One shelf holds a mobile robot's electronics, about 2 kg, above the battery. Datum: the robot's middle, at the shelf's underside. The battery's strap lies 5 mm below.

- Supports: four posts 30 mm wide at x = ±95, with inner faces at y = ±131. They take M6 at z = 17.
- Computer, 140 × 106, at (-115, 69): M3 holes 150 × 86 apart.
- Motor driver, 140 × 97, at (-115, -70): 150 × 77.
- Converter, 56 × 64, at (20, 88): 66 × 44.
- Three 28 mm square relays at x = 95, 140, 185 and y = 38: one M3 each, at y = 59.
- Control board, 150 × 90, at (115, -72), raised: M3, 140 × 80.
- A 6 mm motor cable rises at each of (±97, 0).

The units must come off from above. Computer, driver and board need air from below. 500 a year.

There are only 5 mm underneath, so all stiffness has to stand upward. I bend one 2 mm DC01 sheet into a shallow channel with 28 mm flanges, zinc-plated.

The flanges' outer faces are 262 mm apart and lie against the posts. Four 6.6 mm holes at 17 mm height take the M6 screws. The flanges run the full 410 mm and so also stiffen the ends, which reach 110 mm beyond the posts' centres to carry the outer relay and the units' feet.

Nobody can hold a nut below the shelf. Nineteen holes therefore take M3 clinch nuts, pressed in from underneath, and every unit is screwed on from above.

Three windows of 110 × 60 mm let air up to computer, driver and board. The motor cables pass 20 mm holes lined with rubber grommets, so the laser-cut edge cannot chafe them.

CAD program (FreeCAD, mm):

```python
"""Shelf."""

import FreeCAD as App
import Part
from FreeCAD import Vector

SIDES = (-1, 1)


def four(x, y, about=(0, 0)):
    return [(about[0] + i * x, about[1] + k * y) for i in SIDES for k in SIDES]


def two(x, y):
    return [(-x, y), (x, y)]


CLEAR = {3: 3.4, 4: 4.5, 5: 5.5, 6: 6.6, 8: 9, 10: 11}  # ISO 273 clearance holes
CLINCH = {3: (4.2, 6.3, 1.5), 4: (5.4, 7.9, 2), 6: (8.7, 11, 4), 8: (10.5, 12.7, 5.5)}  # self-clinching nuts: shank, body, height
SHEET = 2  # the sheet's thickness
POST = 30
POST_X = 95
POST_Y = 146
SHELF_W = 410
SHELF_FLANGE = 28
SHELF_FIX_H = 17
SHELF_HALF = POST_Y - POST / 2
GROMMET, GROMMET_AT = (20, 15, 25), two(97, 0)  # hole, bore, flange
EAR = 10
COMPUTER = dict(at=(-115, 69), size=(140, 106, 36))
DRIVER = dict(at=(-115, -70), size=(140, 97, 30))
CONVERTER = dict(at=(20, 88), size=(56, 64, 28))
RELAY_AT = [(x, 38) for x in (95, 140, 185)]
RELAY_TAB = 21
CONTROL_AT = (115, -72)
CONTROL_FIX = four(70, 40)


def block(half, bottom, radius):
    """A block as long as the shelf, up to the top of its flanges, with its long bottom edges rounded."""
    box = Part.makeBox(SHELF_W, 2 * half, SHELF_FLANGE - bottom, Vector(-SHELF_W / 2, -half, bottom))
    edges = [e for e in box.Edges if abs(e.CenterOfMass.z - bottom) < 0.01 and abs(e.CenterOfMass.x) < 0.01]
    return box.makeFillet(radius, edges)


def window(x, y, length, width, radius):
    """A cutter for a rounded rectangular opening in the sheet, centred on x, y."""
    box = Part.makeBox(length, width, SHEET, Vector(x - length / 2, y - width / 2, 0))
    return box.makeFillet(radius, [e for e in box.Edges if abs(e.CenterOfMass.z - SHEET / 2) < 0.01])


MODULE_FIX = [p for m in (COMPUTER, DRIVER, CONVERTER) for p in four((m["size"][0] + EAR) / 2, m["size"][1] / 2 - EAR, m["at"])]
RELAY_FIX = [(x, y + RELAY_TAB) for x, y in RELAY_AT]
CONTROL_POSTS = [(CONTROL_AT[0] + x, CONTROL_AT[1] + y) for x, y in CONTROL_FIX]
SHELF_NUTS = MODULE_FIX + RELAY_FIX + CONTROL_POSTS

# the sheet, bent with an inside radius of its thickness
shelf = block(SHELF_HALF, 0, 2 * SHEET).cut(block(SHELF_HALF - SHEET, SHEET, SHEET))

cutters = [window(x, y, 110, 60, 12) for x, y in (COMPUTER["at"], DRIVER["at"], CONTROL_AT)]  # cooling windows
for points, d in ((GROMMET_AT, GROMMET[0]), (SHELF_NUTS, CLINCH[3][0])):
    cutters += [Part.makeCylinder(d / 2, SHEET, Vector(x, y, 0)) for x, y in points]
for x, z in two(POST_X, SHELF_FIX_H):
    cutters.append(Part.makeCylinder(CLEAR[6] / 2, 2 * SHELF_HALF, Vector(x, -SHELF_HALF, z), Vector(0, 1, 0)))

result = shelf.cut(cutters)
Part.show(result)
```
